Under the granite table of a measuring machine, a slack loop of one 6 mm air tube and four 3.5 mm cables follows a bridge that travels 406 mm. The loop needs something smooth to lie on, because the cast base below is open between its ribs. From the table's middle (x right, y back), level ribs, 12 mm wide at the root and 9 to 10 mm at the top, run along y at x −228 and −106. The loop's fixed strand lies at x −91 and its moving strand at x −203, between y −203 and 285 over the whole travel. The strand is clipped at x −106, y 130.

Up to 28 mm above the ribs the bridge's leg passes everywhere left of x −242, and higher up left of x −238. A round table support of 36 mm stands at x −140, y −234, and a deck begins at y 312. The granite is 48 mm above the ribs. 300 a year.

Only the weight of a few lines rests here, so a flat sheet over the ribs is enough. It is laser cut from 1.5 mm 5052-H32 and needs no bend. It stays bare, as nobody sees it and aluminium doesn't rust.

The sheet runs from x −234 to −66 and from y −205 to 300. That puts metal under both strands and nearly all of the loop's turn, even at the front stop. It stays 8 mm from the passing leg, 11 mm from the table support and 12 mm from the deck. Above it 46 mm remain for the lines.

Four 4.5 mm holes take M4 screws into the two long ribs, at y −160 and 285. A fifth hole at x −106, y 130 lets the clip's screw pass into the rib, so the clip holds the sheet down as well. The corners have a radius of 5 mm.

The part in build123d (millimetres):

```python
"""Loop tray. The slack loop of the Y lines lies on it"""

import math
from dataclasses import dataclass
from build123d import *

Z = Vector(0, 0, 1)
SHEET = 1.5
RIB_H = 75
RIBS_X = (-228, -106, 0, 106)
TRAY_X, TRAY_Y, TRAY_SCREWS_Y = (-232, -66), (-205, 300), (-160, 285)
Y_CLIP_Y = 130
COARSE = {3: 0.5, 4: 0.7, 5: 0.8, 6: 1, 8: 1.25, 10: 1.5, 12: 1.75}
CLEAR = {3: 3.4, 4: 4.5, 5: 5.5, 6: 6.6, 8: 9, 10: 11}


@dataclass
class Hole:
    """A drilled hole, from its mouth along a direction; a well is a counterbore or spot face that ends at the mouth."""
    at: Vector
    along: Vector
    d: float
    depth: float
    tap: float = 0
    pitch: float = 0
    tap_depth: float = 0
    sink: float = 0
    ream: bool = False
    well: tuple = ()


def tapped(size, depth, along, points, pitch=None, through=False, **more):
    pitch = pitch or COARSE[size]
    thread = depth + 2 * pitch if through else depth
    drill = round(round((size - pitch) * 10 + 0.01) / 10, 1)
    return [Hole(Vector(p), along, drill, round(thread + 3 * pitch, 1), size, pitch, thread, **more) for p in points]


def outline(on, points, radius=0):
    """A polygon on a plane; a third number at a corner is its own radius."""
    radii = [p[2] if len(p) > 2 else radius for p in points]
    with BuildSketch(on) as sketch:
        Polygon(*[p[:2] for p in points], align=None)
        for r in set(radii) - {0}:
            fillet([sketch.vertices().sort_by_distance((*p[:2], 0))[0] for p, own in zip(points, radii) if own == r], r)
    return sketch.sketch


def corners(u, v):
    return [(u[0], v[0]), (u[1], v[0]), (u[1], v[1]), (u[0], v[1])]


def disc(on, d):
    with BuildSketch(on) as sketch:
        Circle(d / 2)
    return sketch.sketch


def rod(at, along, d, length, mode=Mode.ADD, taper=0):
    if taper:
        turn([(0, 0), (d / 2, 0), (d / 2 - length * math.tan(math.radians(taper)), length), (0, length)], mode, Plane(at, z_dir=along))
    else:
        extrude(disc(Plane(at, z_dir=along), d), length, mode=mode)


def turn(profile, mode=Mode.ADD, on=Plane.XY):
    """Revolves (radius, height) points about the normal of a plane."""
    revolve(outline(Plane(on.origin, x_dir=on.x_dir, z_dir=-on.y_dir), profile), Axis(on.origin, on.z_dir), mode=mode)


@dataclass
class Blank:
    """A flat plate: its outline, round holes (x, y, d), and windows as further outlines."""
    thickness: float
    edge: list
    holes: list
    windows: tuple = ()


def rounded(points, radius):
    return [(*p, radius) for p in points]


def plate(blank):
    extrude(outline(Plane.XY, blank.edge), blank.thickness, dir=Z)
    for x, y, d in blank.holes:
        rod((x, y, 0), Z, d, blank.thickness, Mode.SUBTRACT)
    for window in blank.windows:
        extrude(outline(Plane.XY, window), blank.thickness, dir=Z, mode=Mode.SUBTRACT)


TRAY_HOLES = tapped(4, 10, -Z, [(x, y, RIB_H) for x in RIBS_X[:2] for y in TRAY_SCREWS_Y])
Y_CLIP_HOLE = tapped(4, 10, -Z, [(RIBS_X[1], Y_CLIP_Y, RIB_H)])
LOOP_TRAY = Blank(SHEET, rounded(corners((TRAY_X[0] - 2, TRAY_X[1]), TRAY_Y), 5), [(h.at.X, h.at.Y, CLEAR[4]) for h in TRAY_HOLES + Y_CLIP_HOLE])

with BuildPart() as tray:
    plate(LOOP_TRAY)

result = tray.part
```
